The front piece of an underwater gripper holds two jaws and guides the rod that closes them. Distances are behind the jaws' pivots, in mm.

- Jaws: pivots 22 apart, on 4 mm shoulder screws 30 long. The jaws' stack is 21 wide, and their tails swing out to both sides.
- Rod: stainless, 8 across, on the centre line. Its 4 mm cross pin travels from 42.2 to 25.6 and must keep the rod from turning under 0.3 N m.
- Rod gland: plastic, thread M20 x 1 from 82 to 70.7, then a nose 15.9 across that ends at 53, with an O-ring of 2 mm cord at 59.
- Motor tube: bore 32, outside 36, mouth at 64, with an M31 x 1 thread from 73 inward. The joint is sealed.
- An anode with an M4 stud, at 11, on one side.
- The rod pulls with 630 N; 20 bar; salt water.
- 30 a year.

This is half a round sealing piece and half a fork, so it is turned first and milled after. I choose aluminium 6061-T6, anodised except on the threads, the fits and the anode's seat, which must be bare metal, to match a job where the loads are small: a pivot takes about 670 N when the tips grip with the jaws wide open, and over two cheeks 4.2 mm thick that is 20 MPa under the pin. A thin object gripped only 10 mm ahead of the pivots makes it about 1440 N and 43 MPa, still far below the 240 MPa at which the metal yields.

The fork has a gap of 21.4 mm for the 21 mm stack and is 29.8 mm wide outside, so the shoulder screws tighten on their 30 mm shoulders and not on the jaws. It is open at both edges for the tails.

Slots 4.2 mm wide in both cheeks guide the cross pin and run 2 mm past each end of its travel, so they never act as stops. The rod's 0.3 N m is 12 N on each slot.

At the back a 31.95 mm spigot with an O-ring groove seals the tube ahead of the M31 thread. Inside, stepped bores take the gland. The last bore is 10 mm, which keeps the steel rod 1 mm away from the aluminium.

The model, in build123d:

```python
"""Gripper head. z runs forward from the jaws' pivots, so distances behind them are negative here."""

import math
from build123d import *

GROOVE_W = 2.8
GRIP_D = 36
PIVOT_Y = 11
JAW_TAIL = (-13, -22)
LINK_L = 24
ROD_PIN_Z = JAW_TAIL[1] - math.sqrt(LINK_L ** 2 - JAW_TAIL[0] ** 2)
STROKE = 16.6
OVERTRAVEL = 2
PIN_D = 4
FORK_GAP, FORK_W, FORK_ROOT = 21.4, 29.8, -50
HEAD_D, HEAD_BACK, TUBE_MOUTH, HEAD_ANODE_Z = 44, -82, -64, -11
HEAD_SEAL_Z, HEAD_SEAL = -68, 29
HEAD_OUT = [(29.6, HEAD_BACK), (31, -81.3), (31, -72), (31.95, -72), (31.95, TUBE_MOUTH), (GRIP_D, TUBE_MOUTH), (HEAD_D, -54),
            (HEAD_D, 4), (38, 7)]
HEAD_IN = [(20, HEAD_BACK), (20, -66), (17.4, -66), (16, -64), (16, -53), (10, -53), (10, 7)]
HEAD_GROOVES = [(29.6, -74, -72), (HEAD_SEAL, HEAD_SEAL_Z - GROOVE_W / 2, HEAD_SEAL_Z + GROOVE_W / 2)]


def half_section(outside, inside=(), grooves=(), recesses=()):
    """What is revolved about z. Grooves are cut from outside and recesses from inside: (diameter, from, to)."""
    inside = list(inside)
    if not inside or inside[0][1] > outside[0][1]:
        inside.insert(0, (0, outside[0][1]))
    if inside[-1][1] < outside[-1][1]:
        inside += [(0, inside[-1][1]), (0, outside[-1][1])]
    with BuildSketch(Plane.XZ, mode=Mode.PRIVATE) as sketch:
        with BuildLine():
            ends = [(inside[0], outside[0][:2]), (inside[-1], outside[-1][:2])]
            for a, b in [*zip(outside, outside[1:]), *zip(inside, inside[1:]), *ends]:
                start, end = (a[0] / 2, a[1]), (b[0] / 2, b[1])
                if len(b) == 3:
                    RadiusArc(start, end, -b[2])
                elif start != end:
                    Line(start, end)
        make_face()
        for cuts, side in ((grooves, Align.MIN), (recesses, Align.MAX)):
            for d, z0, z1 in cuts:
                with Locations((d / 2, z0)):
                    Rectangle(d / 2, z1 - z0, align=(side, Align.MIN), mode=Mode.SUBTRACT)
    return sketch.sketch


UP = (Align.CENTER, Align.CENTER, Align.MIN)


def facing(at, normal, x_dir=None):
    return Plane(origin=at, x_dir=x_dir, z_dir=normal).location


GUIDE_W, GUIDE_L, GUIDE_Z = 4.2, STROKE + 2 * OVERTRAVEL, ROD_PIN_Z + STROKE / 2
HEAD_ANODE = facing((FORK_W / 2, 0, HEAD_ANODE_Z), (1, 0, 0))

with BuildPart() as head:
    revolve(half_section(HEAD_OUT, HEAD_IN, HEAD_GROOVES), Axis.Z)
    with Locations((0, 0, FORK_ROOT)):
        Box(FORK_GAP, 60, 60, align=UP, mode=Mode.SUBTRACT)
        with GridLocations(FORK_W + 10, 0, 2, 1):
            Box(10, 60, 60, align=UP, mode=Mode.SUBTRACT)
    with BuildSketch(Plane.YZ):
        with GridLocations(2 * PIVOT_Y, 0, 2, 1):
            Circle(PIN_D / 2)
        with Locations((0, GUIDE_Z)):
            SlotCenterToCenter(GUIDE_L, GUIDE_W, 90)
    extrude(amount=FORK_W, both=True, mode=Mode.SUBTRACT)
    with Locations(HEAD_ANODE):
        Hole(4 / 2, FORK_W / 2)

result = head.part
```
